To climb a kerb, a walker is tipped back over its rear wheels. On the left side a pad must then meet the ground before the walker goes over. Datum: the rear axle at the frame's middle plane, x forward, y up, z inboard.

- It mounts on a round drive housing, 88.6 mm in diameter at z = 0 and slightly tapered to both sides.
- The housing has a lug 10.6 mm wide from z = 0 to 19. Its round end is centred at (−42.2, −24.9), with a 3 mm hole for a tapping screw, free for 8 mm from z = 0.
- The ground is at y = −75, and the wheel's radius is 75 mm. Rolling level, the pad stays at least 25 mm up and no further back than the tyre.
- Contact at a tilt between 25° and 40°.
- Room: z = −20 (wheel) to z = 19 (drive cover).
- Load: 500 N from the ground.
- Wet, gritty use; 2,000 a year.

The ground's push must go into the housing, not into a screw. So the pad hugs the housing with a matching curve, and a slot fits over the lug. At contact the force passes about 33 mm behind the axle: 500 × 0.033 = 16 N m, or about 340 N on the lug's flank at 49 mm radius. One 3.5 mm tapping screw, through a 3 mm floor, only keeps the pad in place.

The rear lower corner reaches 82 mm from the axle, so it touches at about 32° of tilt. Rolling level, it is 28 mm up and stays just ahead of the tyre's rear.

Glass-filled PA6 is stiff and tough enough, and the shape suits a mould. The pad is 19 mm thick and hollowed from the wheel side, which leaves walls of about 3 mm. The curve and the slot widen by 0.6° for release. The underside has eight shallow grooves.

CAD program (CadQuery, mm):

```python
"""Tipping pad. Hugs the left drive and is keyed round its rear lug; Z is inboard."""

import math
import cadquery as cq

LEG_ANGLE = 30.5
DRIVE_D = 88
LUG_R = 49
PAD = [(-38, 3), (-47.5, 3), (-74, -35, 6), (-68, -47, 5), (-17, -44.5), (-17, -30)]  # from the axle
PAD_TEETH, PAD_PITCH = 8, 5.5
COVE = 1.2  # inside corners between the walls of mouldings

PAD_LUG = (
    LUG_R * math.cos(math.radians(180 + LEG_ANGLE)),
    LUG_R * math.sin(math.radians(180 + LEG_ANGLE)),
    0,
)

outline = (
    cq.Sketch()
    .polygon([corner[:2] for corner in PAD + PAD[:1]])
    .vertices("<X")
    .fillet(PAD[2][2])
    .reset()
    .vertices("<Y")
    .fillet(PAD[3][2])
    .reset()
)

base = cq.Workplane("XY", origin=(0, 0, -3))
foot = base.placeSketch(outline).extrude(19, taper=1.5).faces(">Z").edges().fillet(1.5)

# The hollow keeps a wall along the outline, the drive and the lug
hollow = (
    base.placeSketch(outline)
    .extrude(1)
    .faces("<Z")
    .wires()
    .toPending()
    .offset2D(-3)
    .extrude(1, combine=False)
    .cut(cq.Workplane("XY", origin=(0, 0, -5)).circle(DRIVE_D / 2 + 3).extrude(10))
    .cut(cq.Workplane("XY", origin=(PAD_LUG[0], PAD_LUG[1], -5)).circle(17.5 / 2).extrude(10))
    .faces("<Z")
    .wires()
    .toPending()
    .offset2D(-1.6)
    .offset2D(1.6)
    .extrude(16, combine=False, taper=1)
    .faces(">Z")
    .edges()
    .fillet(COVE)
)
foot = foot.cut(hollow)

drive = cq.Workplane("XY", origin=(0, 0, -4)).circle(DRIVE_D / 2 + 0.3).extrude(24, taper=-0.6)
foot = foot.cut(drive)

lug_slot = (
    cq.Workplane("XY", origin=PAD_LUG)
    .transformed(rotate=(0, 0, LEG_ANGLE))
    .center((LUG_R - 40) / 2, 0)
    .slot2D(LUG_R - 40 + 10.9, 10.9)
    .extrude(20, taper=-0.6)
)
foot = foot.cut(lug_slot)
foot = foot.cut(cq.Workplane("XY", origin=PAD_LUG).circle(3.8 / 2).extrude(-3))

(x, y, _), (x1, y1) = PAD[3:5]
sole = cq.Plane(origin=(x, y, -3), xDir=(x1 - x, y1 - y, 0), normal=(0, 0, 1))
teeth = (
    cq.Workplane(sole)
    .pushPoints([(PAD_PITCH * (k + 1), -1.6) for k in range(PAD_TEETH)])
    .circle(2)
    .extrude(19, taper=-1.5)
)
foot = foot.cut(teeth)  # its sole is serrated

result = foot
```
